Heated half of a mould for hollow fish cones; 3,000 a year.

Datum: middle of the baking face; x towards the hinge, y rearward.

1. The mating half is 158 × 248 mm. Its 5 mm rim, 152 × 242 inside, closes round this face.
2. Hinge pins: 9.7 mm, at x = 92 in the face plane. Lug room: |y| from 82 to 99.
3. Two fish, 105 × 76, at y = ±60, mouths towards -x. Each mouth core's 15.4 mm fork swings on a 4 mm pin at x = -58, 3.85 above the face.
4. Behind: 8 mm heater, legs at x = ±17 and ±51, centred 24 deep; 6 × 50 sensor at y = -32.
5. Threads that open 27.6 behind the face: M5 at (0, ±74); M4 at (±34, 0 and ±60) and (0, 12). Earth: M4, opening 20 behind the face, at (-32, 106).
6. Handle: M10 along y, centred at x = -68, 15 behind the face, opening at y = -148; 150 N acts 70 mm further out.
7. A 150 × 240 cover fits behind.
8. Food contact, 300 °C.

So many features on one hot plate call for a casting, and 3,000 a year pay for a die. I use aluminium A380, which spreads heat and is light to turn, with a ceramic non-stick coat that bears 300 °C.

The face stands 5.3 mm above a step, so the other half's rim laps it with 0.3 mm at its tip and about 1 mm at its sides. The lands then meet first.

The plate is 4.5 mm thick, and 3.5 mm walls follow each fish behind. Heater and sensor lie in half-round channels. The heater's channel is cored with a slot where it stands tall, to avoid thick metal.

The lugs are 16 mm wide, with nearly 5 mm of wall round a 10 mm hole. Between fork and knuckle there is 0.7 mm a side for wave washers, so the knuckles are 14 mm wide. Their holes are cast, tapering from 4.3 to 4.8 mm.

The handle's boss sits low on the front wall, so a web spreads its load sideways. A lip behind locates the cover.

The part in CadQuery (millimetres):

```python
"""Core leaf."""

from math import acos, atan, atan2, cos, degrees, hypot, radians, sin, tan
import cadquery as cq

LUG_HOLE = 10
LUG_R, LUG_W, LUG_END, LUG_PLAY = 10, 16, 115, 0.4
LUG_POCKET = (19, 9)  # cores each lug from behind, and leaves an even wall round its hole
LEAF_W, LEAF_L, LEAF_T, LEAF_X = 158, 248, 15, 92
STEP_H, STEP_W, DRAFT = 5.3, 4, 2
PLATE_T, WALL = 4.5, 3.5
SPIGOT_IN, SPIGOT_W, SPIGOT_Z = 5.1, 1.7, 19  # the lip that stands inside the cover and keeps grease out
BOSS_R, BOSS_END, BOSS_IN = 9.2, LEAF_L / 2 + 24, 3
BOSS_BLEND = 16  # spreads the core leaf's low boss into its front wall; drawn as a straight web
CORE_BOSS = (-68, -15)
TIE, TIE_X = (5, 13), 40  # rib from the wall behind the grip's boss to the heater's channel
STEM_D = 10
STEM_PITCH = 1.5
BOSS_THREAD = 17.5
FISH_Y = (-60, 60)
BODY = [(-40, 10), (-17, 23), (8, 27.5), (48, 31)]  # x, half width
BODY_DEPTH, BODY_SLOPE, MOUTH_X, MOUTH_R = 12.4, 0.13, 22, 45
TAIL_LOBE, TAIL_DEPTH = [(-19, -7), (-56, 29), (-73, 16), (-55, -7)], 6
FINS = [[(-30, 8), (14, 18), (6, 40), (-24, 33)], [(-28, -8), (-22, -33), (-6, -32), (-4, -12)], [(0, -14), (3, -38), (19, -35), (20, -16)]]
TAIL_PAD = [(-73.5, -31), (-52, -31), (-27, -6), (-27, 6), (-52, 31), (-73.5, 31)]  # behind the tail
FIN_PAD = [(-34, -18), (-26, -38), (23, -42), (24, 20), (9, 45), (-29, 37)]  # behind the fins
TAIL_X, TAIL_RAYS = -26, [(180 + a, 17, 36 if a else 30) for a in (-30, -17, 0, 17, 30)]  # angle, from, to
FIN_DEPTH, FIN_RAYS = 3.5, [(-16, 100, 21, 30), (-10, 98, 23, 32), (-4, 96, 25, 33.5), (2, 94, 27, 35), (-16, -96, 22, 29), (-10, -94, 23, 29), (7, -92, 28, 34), (13, -90, 28, 33)]
SCALE_X, SCALE_R, SCALE_PITCH, SCALE_ROWS = -31, 4.6, (5.5, 7.4), (1, 2, 3, 4, 3, 4, 5)
EYE, GILL_X, GILL_R, GILL_ARC = (15.5, 9), 32, 23.5, 80
CORE_PLAN = [(-18, 17.5), (26, 25.5), (65, 24)]  # x, half width
CORE_SIDE = [(-24, 5.6), (27, 11.8), (47, 11.8), (70, 5.2)]  # x, half thickness
SEAT_PLAY, SEAT_SINK = 0.3, 0.15  # a core's root beds on the floor of its seat, and has play at its sides and above
HINGE_X = 58
HINGE_Z = 4
HINGE_HOLE, HINGE_DRAFT = 4.3, 1  # the knuckle's hole is cast; the pin is loose in it, so that the core finds its seat
KNUCKLE_R = 4.5
KNUCKLE_W = 14
KNUCKLE_POCKET = (5, 7)  # cores the knuckle from behind
HEATER_D, HEATER_Z, HEATER_PITCH, HEATER_Y, HEATER_END = 8, 24, 34, (-85, 79), 92
CHANNEL_LIP, CHANNEL_DROP = 1.6, 0.5  # heater and bulb lie in half-round channels, whose lips end just short of their middles
CHANNEL_SLOT = (3.4, 9.5)  # cores the heater's channel where it stands tall: its width, and how far behind the face it ends
PINCH, BULB_PINCH = 0.4, 0.6  # heater and bulb stand so much proud of the clamp's bosses: the bulb more, as the clamp arches between the inner legs
CLAMP_Z = HEATER_Z + HEATER_D / 2 - PINCH
CLAMP_SCREWS = [(s * HEATER_PITCH, y) for s in (-1, 1) for y in (-60, 0, 60)]
CUTOUT = (0, 12)
LEAF_EARTH = (32, 106)
EARTH_Z = 20
BULB_D, BULB_L, BULB_Y = 6, 50, -32
BULB_Z = CLAMP_Z + BULB_PINCH - BULB_D / 2
STUDS = [(0, -74), (0, 74)]


def fused(parts):
    """One body from several."""
    first, *rest = [part.val() for part in parts]
    return cq.Workplane(obj=first.fuse(*rest)).clean()


def turned(*points):
    """A solid of revolution about z from its (radius, z) corners."""
    return cq.Workplane("XZ").polyline(points).close().revolve(360, (0, 0), (0, 1))


def drafted(sketch, start, end, angle=DRAFT):
    """The sketch, extruded from height start to height end, narrowing as it goes."""
    return cq.Workplane(obj=sketch).toPending().extrude(end - start, taper=angle).translate((0, 0, start))


def outline(points, radius):
    """A polygon with rounded corners."""
    shape = cq.Wire.makePolygon(points, close=True)
    return shape.fillet2D(radius, shape.Vertices())


def disc(radius, at=(0, 0)):
    return cq.Wire.makeCircle(radius, cq.Vector(*at, 0), cq.Vector(0, 0, 1))


def slab(width, length, radius, at=(0, 0)):
    (x, y), w, l = at, width / 2, length / 2
    return outline([(x - w, y - l), (x + w, y - l), (x + w, y + l), (x - w, y + l)], radius)


def tapped(d, pitch, thread, depth):
    """A blind tapped hole that goes down from z = 0, with its drill's point."""
    r = (d - pitch) / 2
    return turned((0, -depth - 0.6 * r), (r, -depth), (r, -thread), (d / 2, -thread), (d / 2, 0), (0, 0))


def pillow(plan, radii, side, grow):
    """A body under z = 0: plan is x and half width, with the radii of its corners; side is x and depth. Its sides slope and its edge is round."""
    top = cq.Wire.makePolygon([*((x, -y) for x, y in plan), *reversed(plan)], close=True)
    for (x, _), radius in zip(plan, radii):
        top = top.fillet2D(radius, [v for v in top.Vertices() if abs(v.X - x) < 0.01])
    if grow:
        top = top.offset2D(grow)[0]
    corners = [*((x, -z - grow) for x, z in side), (side[-1][0], 1), (side[0][0], 1)]
    profile = cq.Sketch().polygon([*corners, corners[0]])
    if len(side) > 2:
        profile = profile.vertices("<Y").fillet(40)
    body = drafted(top, 0, -19 - grow, 13).intersect(cq.Workplane("XZ", origin=(0, 40, 0)).placeSketch(profile).extrude(80))
    edges = [edge for face in body.faces().vals() if face.normalAt().z < -0.8 for edge in face.Edges()]
    rim = [edge for edge in edges if sum(edge.isSame(other) for other in edges) == 1]
    return body.newObject(rim).fillet(5 + grow)


def half_core(grow=0, shallower=0):
    """The lower half of a mouth core: a flat, tapered tongue on a thicker root."""
    return pillow(CORE_PLAN, (14, 80, 9), [(x, z - shallower) for x, z in CORE_SIDE], grow)


def fish_body(grow=0):
    """The fish's body, which ends in the arc of its open mouth."""
    body = pillow(BODY, (9, 50, 80, 11), [(x, BODY_DEPTH + BODY_SLOPE * x) for x in (-50, 55)], grow)
    r = MOUTH_R - grow
    mouth = turned((0, -14), (r + 1.5, -14), (r - 1.5, 14), (0, 14))
    return body.cut(mouth.translate((MOUTH_X + MOUTH_R, 0, -BODY_DEPTH)))


def ray(x, depth, angle, r0, r1):
    """A ray of a fin or the tail."""
    spine = turned((0, r0 - 1), (1.3, r0 + 1), (1.3, r1 - 1.5), (0, r1)).rotate((0, 0, 0), (0, 1, 0), 90)
    return spine.rotate((0, 0, 0), (0, 0, 1), angle).translate((x, 0, 0.5 - depth))


def fish():
    """Half a fish, as the hollow that it leaves: body, tail, fins, the seat for the core's root, scales, rays, eye and gill."""
    floor = cq.Location((0, 0, -BODY_DEPTH), (0, 1, 0), degrees(atan(BODY_SLOPE)))

    def on_floor(part, x, y, z):
        return cq.Workplane(obj=part.val().moved(floor * cq.Location((x, y, z))))

    lobe = drafted(outline(TAIL_LOBE, 7), 0, -TAIL_DEPTH, 20)
    fins = [drafted(outline(fin, 5), 0, -FIN_DEPTH, 20) for fin in FINS]
    hollow = fused([fish_body(), half_core(SEAT_PLAY, SEAT_PLAY - SEAT_SINK), lobe, lobe.mirror("XZ"), *fins])

    one_scale = turned((0, -0.7), (SCALE_R - 0.6, -0.7), (SCALE_R + 0.8, 2.3), (0, 2.3)).rotate((0, 0, 0), (0, 1, 0), -13)
    scales = [
        on_floor(one_scale, SCALE_X + row * SCALE_PITCH[0], (i - (count - 1) / 2) * SCALE_PITCH[1], 0.2)
        for row, count in enumerate(SCALE_ROWS)
        for i in range(count)
    ]
    hollow = fused([hollow, fused(scales)])
    hollow = fused([hollow, *(ray(TAIL_X, TAIL_DEPTH, *r) for r in TAIL_RAYS), *(ray(x, FIN_DEPTH, *r) for x, *r in FIN_RAYS)])

    eye = cq.Workplane("XZ").moveTo(3.4, 0).circle(1.2).revolve(360, (0, 0), (0, 1))
    gill = cq.Workplane("XZ").moveTo(GILL_R, 0.4).circle(1.5).revolve(GILL_ARC, (0, 0), (0, 1))
    gill = gill.rotate((0, 0, 0), (0, 0, 1), 180 - GILL_ARC / 2)
    return hollow.union(on_floor(eye, *EYE, 0.3)).union(on_floor(gill, GILL_X, 0, 0))


def heater_run(section, end):
    """The section, run along an M of four legs, whose outer ones run back to y = end."""
    p, (front, rear) = HEATER_PITCH, HEATER_Y

    def at(x, y):
        return cq.Workplane("XZ", origin=(x, y, 0), obj=section.translate(cq.Vector(x, y, 0))).toPending()

    legs = [at(s * x, y).extrude(y - front) for s in (-1, 1) for x, y in ((1.5 * p, end), (p / 2, rear))]
    bends = [
        at(x, y).revolve(180, (r, 0), (r, 1))
        for x, y, r in ((-1.5 * p, front, p / 2), (p / 2, front, p / 2), (p / 2, rear, -p / 2))
    ]
    return fused([*legs, *bends])


def heater_band(width, start, end, angle=DRAFT):
    """A band along the heater's heated length, with round ends, from height start to height end, narrowing as it goes."""
    y, half = HEATER_END - 10, width / 2
    tip = half - abs(end - start) * tan(radians(angle))
    section = cq.Wire.makePolygon([(-half, 0, start), (half, 0, start), (tip, 0, end), (-tip, 0, end)], close=True)
    ends = [
        cq.Workplane("XZ", origin=(s * 1.5 * HEATER_PITCH, y, 0))
        .polyline([(0, start), (half, start), (tip, end), (0, end)])
        .close()
        .revolve(180, (0, 0), (0, 1))
        for s in (-1, 1)
    ]
    return fused([heater_run(section, y), *ends])


def heater_tube(end):
    return heater_run(cq.Wire.makeCircle(HEATER_D / 2, cq.Vector(0, 0, -HEATER_Z), cq.Vector(0, 1, 0)), end)


BACK_HOLES = [*((*p, CLAMP_Z, 5, 0.8, 9, 11.5) for p in STUDS), *((*p, CLAMP_Z, 4, 0.7, 9.5, 12) for p in (*CLAMP_SCREWS, CUTOUT)), (*LEAF_EARTH, EARTH_Z, 4, 0.7, 9.5, 12)]


def standing(rib, skirt):
    """A rib, pad or boss on the back of the plate, with a radius at its root; skirt: the room that it takes up there."""
    plate = cq.Workplane().box(2 * LEAF_W, 2 * LEAF_L, 1, centered=(True, True, False)).translate((0, 0, -PLATE_T))
    root = cq.selectors.BoxSelector((-LEAF_W / 2, -LEAF_L / 2, -PLATE_T - 0.1), (LEAF_W / 2, LEAF_L / 2, -PLATE_T + 0.1))
    return rib.union(plate).edges(root).fillet(1).intersect(skirt)


def pad(sketch, depth, angle):
    """The sketch, standing on the back of the plate, down to that depth."""
    skirt = drafted(sketch.offset2D(1.5)[0], 1 - PLATE_T, -depth - 1, 0)
    return standing(drafted(sketch, -PLATE_T, -depth, angle), skirt)


def leaf_back():
    """What stands in a leaf's hollow back: the wall round each fish, the heater's channel, the bulb's, and the bosses"""
    wall = fused([
        fish_body(WALL),
        half_core(WALL),
        pad(outline(TAIL_PAD, 3), TAIL_DEPTH + WALL + 0.2, 5),
        pad(outline(FIN_PAD, 6), FIN_DEPTH + WALL, 10),
    ])
    above = cq.Workplane().box(2 * LEAF_W, 2 * LEAF_L, 20, centered=(True, True, False)).translate((0, 0, 1 - PLATE_T))
    wall = wall.cut(above)

    width = HEATER_D + 2 * CHANNEL_LIP
    slot = heater_band(CHANNEL_SLOT[0], HEATER_D / 2 - HEATER_Z - 1, -CHANNEL_SLOT[1]).faces(">Z").edges().fillet(0.8)
    channel = standing(
        heater_band(width, -PLATE_T, CHANNEL_DROP - HEATER_Z, 1.5),
        heater_band(width + 3, 1 - PLATE_T, -HEATER_Z - 1, 0),
    )
    channel = channel.cut(heater_tube(HEATER_END)).cut(slot)

    bulb_pad = pad(slab(BULB_D + 2 * CHANNEL_LIP, BULB_L + 6, 2, (0, BULB_Y)), BULB_Z - CHANNEL_DROP, 1.5)
    bulb = cq.Workplane("XZ", origin=(0, BULB_Y + BULB_L / 2 + 0.2, -BULB_Z)).circle(BULB_D / 2).extrude(BULB_L + 0.4)
    back = fused([*(wall.translate((0, y, 0)) for y in FISH_Y), channel, bulb_pad]).cut(bulb)

    bosses = [
        standing(drafted(disc(d + 1.1, (x, y)), -PLATE_T, -high), drafted(disc(d + 2.6, (x, y)), 1 - PLATE_T, -high - 1, 0))
        for x, y, high, d, *_ in BACK_HOLES
    ]
    return fused([back, *bosses])


def ear(x, z, r, y0, y1, flat, parting, reach=0):
    """A lug or boss along y: round about (x, z), square toward the height flat, and drafted from the parting; reach: a web along x to the leaf."""
    foot = r + (z - flat) * tan(radians(DRAFT)) if reach else r
    section = cq.Workplane("XZ", origin=(0, y1, 0))
    part = (
        section.moveTo(x - foot, flat)
        .lineTo(x - r, z)
        .threePointArc((x, z + r if z > flat else z - r), (x + r, z))
        .lineTo(x + foot, flat)
        .close()
        .extrude(y1 - y0)
    )
    if reach:
        web = cq.Workplane("XZ", origin=(0, y1, 0)).moveTo(x + reach / 2, -(LEAF_T + STEP_H) / 2)
        part = part.union(web.rect(abs(reach), LEAF_T - STEP_H).extrude(y1 - y0))
    plan = slab(2 * r + abs(reach), y1 - y0 + 10 * (not reach), 1.5, (x + reach / 2, (y0 + y1) / 2 - 5 * (not reach)))
    return part.intersect(drafted(plan, parting, parting + 30, 1.5).union(drafted(plan, parting, parting - 30, 1.5)))


def knuckle():
    """The lug on which a core swings; it stands at the end of the core's seat"""
    end, floor = CORE_PLAN[-1][0], -CORE_SIDE[1][1]
    x, z = HINGE_X, HINGE_Z - SEAT_SINK
    heel = (HINGE_X - KNUCKLE_R - 0.4, floor)

    def touch(px, pz, way):
        """Where the tangent from a corner meets the knuckle's round."""
        angle = atan2(pz - z, px - x) + way * acos(KNUCKLE_R / hypot(px - x, pz - z))
        return x + KNUCKLE_R * cos(angle), z + KNUCKLE_R * sin(angle)

    lug = (
        cq.Workplane("XZ", origin=(0, KNUCKLE_W, 0))
        .moveTo(*heel)
        .lineTo(end - 4, floor)
        .lineTo(end + 1, -2)
        .lineTo(end, 0)
        .lineTo(*touch(end, 0, 1))
        .threePointArc((x, z + KNUCKLE_R), touch(*heel, -1))
        .close()
        .extrude(2 * KNUCKLE_W)
    )
    plan = slab(40, KNUCKLE_W + 2 * (HINGE_Z - floor) * tan(radians(1)), 1, (HINGE_X, 0))
    return lug.intersect(drafted(plan, floor, 10, 1))


def inset(by, r):
    return slab(LEAF_W - 2 * by, LEAF_L - 2 * by, r)


def leaf_casting():
    """The leaf as it leaves the die, without holes. It has its hinge toward +x."""
    parting, (x, z), front = -STEP_H, CORE_BOSS, -LEAF_L / 2
    blend = [(x, front + 2), (x, -BOSS_END + 2), (x + BOSS_R - 2, -BOSS_END + 2), (x + BOSS_R + BOSS_BLEND + 2, front + 2)]
    leaf = (
        drafted(inset(0, 1.5), parting, -LEAF_T)
        .union(drafted(inset(STEP_W, 1.5), parting, 0, 3.5))
        .union(drafted(outline(blend, 0.5), parting, -LEAF_T))
        .union(drafted(inset(SPIGOT_IN, 1.5), -LEAF_T, -SPIGOT_Z))
    )

    lug_end = LUG_END - (LUG_W + LUG_PLAY)
    for y in (-lug_end, lug_end - LUG_W):
        leaf = leaf.union(ear(LEAF_X, 0, LUG_R, y, y + LUG_W, -LEAF_T, parting, -(LEAF_X - LEAF_W / 2 + 2.5)))
        pocket = slab(*LUG_POCKET, 2.5, ((LEAF_W + LUG_POCKET[0]) / 2, y + LUG_W / 2))
        eye = cq.Workplane("XZ", origin=(LEAF_X, y + LUG_W, 0)).circle(LUG_R).extrude(LUG_W)
        leaf = leaf.cut(drafted(pocket, -LEAF_T, -LUG_HOLE / 2 - WALL, 4).cut(eye))
    leaf = leaf.union(ear(x, z, BOSS_R, -BOSS_END, front + BOSS_IN, parting, parting))

    hollow = drafted(inset(SPIGOT_IN + SPIGOT_W, 3), -SPIGOT_Z, -PLATE_T, 2.5)
    leaf = leaf.cut(hollow.faces(">Z").edges().fillet(1.5))
    tie = drafted(slab(*TIE, 1, (TIE_X, front + SPIGOT_IN + 1 + TIE[1] / 2)), 1 - PLATE_T, -SPIGOT_Z)
    leaf = fused([leaf, leaf_back().mirror("YZ"), tie.mirror("YZ")])

    one_fish, one_knuckle = fish().mirror("YZ"), knuckle().mirror("YZ")
    for y in FISH_Y:
        leaf = leaf.cut(one_fish.translate((0, y, 0)))
    for y in FISH_Y:
        leaf = leaf.union(one_knuckle.translate((0, y, 0)))
        leaf = leaf.cut(drafted(slab(*KNUCKLE_POCKET, 2, (-HINGE_X - 2.5, y)), -15, -4, 4))
    return leaf


def in_boss(hole):
    """Places a hole in the grip's boss, looking out of its mouth."""
    x, z = CORE_BOSS
    return hole.rotate((0, 0, 0), (1, 0, 0), 90).translate((x, -BOSS_END, z))


def boss_core():
    """The hole that is cast in the grip's boss, up to the wall behind it"""
    deep = BOSS_END - LEAF_L / 2 + 0.5
    return in_boss(turned((0, -deep), (2.8, -deep), ((STEM_D - STEM_PITCH) / 2 - 0.15, 0), (0, 0)))


def knuckle_core(y):
    """The hole that is cast through the knuckle at y; it widens toward the leaf's nearer end"""
    reach, r = KNUCKLE_W / 2 + 0.5, HINGE_HOLE / 2
    core = turned((0, -reach), (r, -reach), (r + 2 * reach * tan(radians(HINGE_DRAFT)), reach), (0, reach))
    return core.rotate((0, 0, 0), (1, 0, 0), -90 if y > 0 else 90).translate((-HINGE_X, y, HINGE_Z - SEAT_SINK))


holes = [
    cq.Workplane("XZ", origin=(LEAF_X, LEAF_L / 2, 0)).circle(LUG_HOLE / 2).extrude(LEAF_L),
    *(knuckle_core(y) for y in FISH_Y),
    boss_core(),
    in_boss(tapped(STEM_D, STEM_PITCH, BOSS_THREAD, BOSS_THREAD + 3.5)),
    *(tapped(*size).rotate((0, 0, 0), (1, 0, 0), 180).translate((-x, y, -high)) for x, y, high, *size in BACK_HOLES),
]

result = leaf_casting().cut(fused(holes))
```
